This is the lower half of the case for a robot's 12 V distribution board, one a year. The board is 98 x 78 x 1.6 mm; from its middle, it has screw holes 45 mm to front and rear and 27 mm to either side, and two 2.4 mm battery leads are soldered into it from below, 30 mm to the rear and 4 and 14 mm to the left. The case stands on two shelves with a 64 mm gap between them, with clearance holes for 6-32 screws and their nuts 45 mm to the rear and 35 mm to the front, 40 mm to either side; an 84 mm wide cover, notched to a 5 mm radius round those four holes, closes it from above. The board is notched round them too, to a 7.4 mm radius. Its six outlets stand in two rows, 13 and 27 mm to the right of its middle, each row with one outlet 9.5 mm to the rear and two 9 and 27.5 mm to the front. Pupils push plugs in by hand, the leads get tugged, and the case should come off the shelves without being opened.

Four solid columns stand over the shelf holes, under the cover's notches. Each has a 4 mm hole with a shallow seat for the screw's head, so the closed case unbolts with a key from above and a spanner on the nuts below. They set the width at 92 mm; the length is 104 mm.

The board lies on four posts, 8 mm above the shelves. With a 2 mm floor that leaves 6 mm underneath for solder and pins. Screws come up through the posts from 3 mm deep seats, pass the board and bite into the cover, so one set of four holds all three together.

Four posts alone are too few for plugs pushed in by hand. Between posts 90 mm apart, a 50 N push on an outlet would bend the board by up to 3 mm (half its width taken as a strip 39 x 1.6 mm, at 20 GPa), which in time cracks solder joints. More posts, between the two rows of outlets, would stand on bare floor over the gap, and that gives about 2 mm under the same push (a strip 40 x 2 mm, loaded 12 mm from a shelf, at 1.7 GPa). So three ribs, 3 mm thick, run from shelf to shelf and up to the board's underside, 9.5 mm to the rear of the middle and 9 and 27.5 mm to the front. Each passes under the middles of two outlets, between their contacts. With the 18.5 mm of floor that belongs to it, a rib bends by about 0.4 mm under the outlet farther from the shelf.

The battery leads come up through the gap between the shelves. Each passes a sleeve 7 mm high with a 2.7 mm bore, which takes the bending when someone tugs and keeps it off the joint. The sleeve stops 1 mm below the board to leave room for the solder.

The sleeve can't hold a straight pull: the lead slides in its bore, and the solder would take it all. So the floor has two slots, 4 mm long from front to rear and 2 mm wide, 40 mm to the rear of the middle and 4 and 14 mm to the left. A 2.5 mm cable tie, threaded through them before the board goes in, binds both leads to the underside, with a little slack left between tie and sleeves.

Posts, ribs, sleeves and pocket print in one piece in PA12 powder, with upright walls and no mould.

The model, in CadQuery:

```python
"""Power hub base."""

import cadquery as cq

ON_BASE = (True, True, False)
PRINTED_HOLE = 4
HEAD_SEAT_D, HEAD_SINK = 6, 1.5  # shallow counterbore
BORE_LEAD_IN = 0.3
LENGTH, WIDTH, COVER_W = 104, 92, 84
FIXINGS = [(x, y) for x in (-45, 35) for y in (-40, 40)]
SCREWS = [(x, y) for x in (-45, 45) for y in (-27, 27)]
BASE_H = 8
WALL = 2
BOSS_D = 7
SCALLOP_R = 5
CASE_SEAT = 3
BOARD_HOLE = 3.2
WIRE_D = 2.4
BATTERY_PADS = [(-30, 4), (-30, 14)]
OUTLET_XS, RIB_T = (-9.5, 9, 27.5), 3
TIE_SLOTS, TIE_SLOT = [(-40, 4), (-40, 14)], (4, 2)  # for a 2.5 mm cable tie


def through_bore(d, low, high):
    """Along Z, with a lead-in at each mouth."""
    r, mouth = d / 2, d / 2 + BORE_LEAD_IN
    return (
        cq.Workplane("XZ")
        .polyline([(0, low), (mouth, low), (r, low + BORE_LEAD_IN), (r, high - BORE_LEAD_IN), (mouth, high), (0, high)])
        .close()
        .revolve(360, (0, 0, 0), (0, 1, 0))
    )


def make_hub_base():
    inside = cq.Workplane("XY", origin=(0, 0, WALL))
    pocket = (
        inside.box(LENGTH - 2 * WALL, COVER_W - 2 * WALL, BASE_H, centered=ON_BASE)
        .edges("|Z")
        .fillet(2)
        .cut(inside.pushPoints(FIXINGS).circle(SCALLOP_R + WALL).extrude(BASE_H))
        .cut(inside.pushPoints(SCREWS).circle(BOSS_D / 2 + 1).extrude(BASE_H))
    )
    base = (
        cq.Workplane("XY")
        .box(LENGTH, WIDTH, BASE_H, centered=ON_BASE)
        .edges("|Z")
        .fillet(4)
        .cut(pocket)
        .copyWorkplane(cq.Workplane("XY", origin=(0, 0, BASE_H)))
        .pushPoints(FIXINGS)
        .cboreHole(PRINTED_HOLE, HEAD_SEAT_D + 0.4, HEAD_SINK)
        .cut(cq.Workplane("XY").pushPoints(SCREWS).circle(BOARD_HOLE / 2).extrude(BASE_H))
        .cut(cq.Workplane("XY").pushPoints(SCREWS).circle(3).extrude(CASE_SEAT))
    )
    for x, y in BATTERY_PADS:  # sleeves that keep the bending of a lead from its solder
        base = base.union(cq.Workplane("XY").center(x, y).circle(BOSS_D / 2).extrude(BASE_H - 1))
        base = base.cut(through_bore(WIRE_D + 0.3, 0, BASE_H - 1).translate((x, y, 0)))
    for x in OUTLET_XS:  # from shelf to shelf, they carry the board where plugs are pushed in
        base = base.union(cq.Workplane("XY").center(x, 0).box(RIB_T, COVER_W, BASE_H, centered=ON_BASE))
    for x, y in TIE_SLOTS:  # the tie through these keeps a pull on the leads from their solder
        base = base.cut(cq.Workplane("XY").center(x, y).box(*TIE_SLOT, WALL, centered=ON_BASE))
    return base


result = make_hub_base()
```
